In a condenser capsule 34 mm across, a 6 micron film is stretched to 30 N/m and glued to this ring, which then holds it over a gap of 0.05 mm. There is a film on each side.

- The film must be free over 25.4 mm.
- Six M1.6 screws per side, heads 3.2 mm across, 8 mm long under the head, evenly spaced with the first at 15°.
- Below the ring each screw passes 3.6 mm of other parts and then enters a plate with 3.5 mm of thread. It needs at least 2.5 mm of thread and must not come out at the far side, where the other film is.
- The face to the film has to be flat enough not to disturb the gap.
- Two per capsule, 40,000 a year.

Flatness matters most here, since any bow in the ring shows up in a 0.05 mm gap. I turn the ring from free-cutting brass tube, C360, drill it in a jig, and grind and lap it flat.

The outside is 34 mm and the bore 25.4 mm. The screw length fixes the thickness between 0.9 mm, where the tip would come out at the far side, and 1.9 mm, where the thread gets too short. At 1.5 mm the screws have 2.9 mm of thread.

The holes are 1.7 mm on a radius of 15.25 mm. There the 3.2 mm heads stay inside both edges, with 0.15 mm to spare at the rim. That leaves only 0.9 mm of metal outside each hole, less than the ring's thickness, so I drill the holes and don't punch them.

CAD program (FreeCAD, mm):

```python
"""Clamp ring."""

import math

import FreeCAD as App
import Part
from FreeCAD import Vector

CAPSULE_R = 17
ACTIVE_R = 12.7
CLAMP_T = 1.5
RIM_AT = 15.25
RIM_SCREWS = 6
RIM_HOLE = 1.7


def annulus(outer, inner, height):
    bore = Part.makeCylinder(inner, height + 2, Vector(0, 0, -1))
    return Part.makeCylinder(outer, height).cut(bore)


def staggered(radius, count, side, diameter, height):
    """A circle of holes a quarter pitch to one side, so that a half that is turned over has them on the other."""
    holes = []
    for i in range(count):
        angle = math.radians(side * 90 / count + i * 360 / count)
        at = Vector(radius * math.cos(angle), radius * math.sin(angle), -1)
        holes.append(Part.makeCylinder(diameter / 2, height + 2, at))
    return holes


thickness = CLAMP_T
inner = ACTIVE_R
sides = (1,)

part = annulus(CAPSULE_R, inner, thickness)
for side in sides:
    part = part.cut(staggered(RIM_AT, RIM_SCREWS, side, RIM_HOLE, thickness))

result = part
Part.show(result)
```
